Inside a laser cutter's carriage, a wall separates the smoky cutting room from the laser tube's bay. From the carriage's centreline and the axis of the 40 mm cross tube that it stands against, the neighbours are: M4 threads in that tube at ±250 and ±700 mm; a rear cover resting on the wall's top at 288.5 mm, screwed at 0 and ±600; 4 mm ribs at ±692, reaching down to 245; rail bearers and frame from ±800 outward, up to 20, with a 2 mm floor on top from +1000; a cable tray 34 mm wide at -903, up to 36; and the laser beam at +870, 162 high, adjustable by 5 mm. Behind it, a fume duct 300 mm wide, welded to the wall, spans heights 20 to 90. It also carries a lamp (±457, 235 high), a flow switch (-716 and -684, 198 high) and two 32 mm grommets (+1000, 185; +1048, 128). Room runs from -925 to +1080 mm. Twenty a year.

The wall carries little, but has a dozen neighbours to clear. Laser-cut 1.5 mm DC01 gives all the openings in one setting, and one bend finishes the shape.

It is 1999 mm long and 306.5 mm high. The top folds back 35 mm into a ledge, which stiffens the long edge and takes the rear cover's three screws. Slots 14 mm wide let the 4 mm ribs through with 5 mm on each side. Beyond the ribs the ledge is cut away.

Fumes enter the duct by thirteen slots, each 15 x 54 mm, about 10,400 mm² in all. Slots keep larger offcuts out, which one big opening would not. The beam passes through a 30 mm hole, wide enough for its 5 mm of adjustment either way, yet small enough to limit smoke.

The lower corners are notched for bearers and tray. The holes at the cross tube are 5 mm for M4, as the tube belongs to a welded frame. Powder coating protects it from the fumes. It is masked around the cross tube's screws, which earth the wall beside the laser tube's 22 kV lead.

The model, in CadQuery:

```python
"""Partition."""

import cadquery as cq

SIDES = {"near": -1, "far": 1}
WIDE = {3: 4, 4: 5, 5: 6}  # clearance holes, where a weldment places the screws
PILOT = 2.8  # hole for an ST3.5 tapping screw
SHEET = 1.5
CAR_W = 2200
CAR_LOW = 650
CAR_TOP = 970
POD_W, GAP = 410, 2
POD_Y = CAR_W / 2 - POD_W
RIB_T, RIB_W = 4, 45
STIFFENER = 20
TUBE = 40
PAD_T = 10
FRAME_Z = CAR_LOW + PAD_T + TUBE / 2
MID_X = 1310
BEARER_Y = 820
COVER_SCREWS = (-600, 0, 600)
PARTITION_SCREWS = (-700, -250, 250, 700)
WALL_X = MID_X - TUBE / 2 - SHEET
LEDGE_SCREW_X = 1308
DUCT_LOW = 70
RAY_Z = 842
RAY_Y = 870
Y_CHAIN_Y = -903
Y_TRAY_W = 34
BULKHEAD_Y = -925
EAR = 7  # from a unit's case to its screw
GROMMET_D = 32
PARTITION_WAYS = ((1000, 865), (1048, 808))
FLOW_AT, FLOW_SCREWS = (-700, 900), (-16, 16)
LAMP_L, LAMP_Z = 900, 915


def block(xs, ys, zs):
    size = [abs(b - a) for a, b in (xs, ys, zs)]
    return cq.Workplane("XY").box(*size).translate((sum(xs) / 2, sum(ys) / 2, sum(zs) / 2))


def both(size, middle=0):
    return middle - size / 2, middle + size / 2


def holes(d, points):
    """Cutters through the upright sheet, at points (y, z)."""
    return cq.Workplane("YZ").pushPoints(points).circle(d / 2).extrude(SHEET)


low, shoulder, top = -TUBE / 2 + GAP, CAR_TOP - RIB_W - 5 - FRAME_Z, CAR_TOP - SHEET - FRAME_Z
start, end = STIFFENER + 2 * GAP - CAR_W / 2, -BULKHEAD_Y - GAP

# bent sheet, with an inside radius equal to its thickness
p = (
    cq.Workplane("XZ")
    .workplane(offset=start)
    .moveTo(35, top)
    .lineTo(2 * SHEET, top)
    .tangentArcPoint((0, top - 2 * SHEET), relative=False)
    .lineTo(0, low)
    .lineTo(SHEET, low)
    .lineTo(SHEET, top - 2 * SHEET)
    .tangentArcPoint((2 * SHEET, top - SHEET), relative=False)
    .lineTo(35, top - SHEET)
    .close()
    .extrude(end - start)
)

for side in SIDES.values():
    p = p.cut(block((0, 35), both(RIB_T + 10, side * (POD_Y + RIB_T / 2)), (shoulder, top)))
    p = p.cut(block((0, 35), (side * POD_Y, side * CAR_W / 2), (top - 2 * GAP, top)))
    p = p.cut(block((0, SHEET), (side * (BEARER_Y - 28), side * CAR_W / 2), (low, TUBE / 2 + 6)))
p = p.cut(block((0, SHEET), both(Y_TRAY_W + 8, Y_CHAIN_Y), (low, TUBE / 2 + 24)))

p = p.cut(holes(GROMMET_D, [(y, z - FRAME_Z) for y, z in PARTITION_WAYS]))

slots = (
    cq.Workplane("YZ", origin=(0, 0, TUBE / 2 + DUCT_LOW / 2))
    .rarray(20, 1, 13, 1)
    .rect(15, DUCT_LOW - 16)
    .extrude(SHEET)
    .edges("|X")
    .fillet(3)
)
p = p.cut(slots)

cover_holes = (
    cq.Workplane("XY", origin=(0, 0, top))
    .pushPoints([(LEDGE_SCREW_X - WALL_X, y) for y in COVER_SCREWS])
    .circle(PILOT / 2)
    .extrude(-SHEET)
)
p = p.cut(cover_holes)

p = p.cut(holes(30, [(RAY_Y, RAY_Z - FRAME_Z)]))
p = p.cut(holes(WIDE[4], [(y, 0) for y in PARTITION_SCREWS]))
p = p.cut(holes(PILOT, [(y, LAMP_Z - FRAME_Z) for y in both(LAMP_L + 2 * EAR)]))
p = p.cut(holes(PILOT, [(FLOW_AT[0] + y, FLOW_AT[1] - 22 - FRAME_Z) for y in FLOW_SCREWS]))

result = p
```
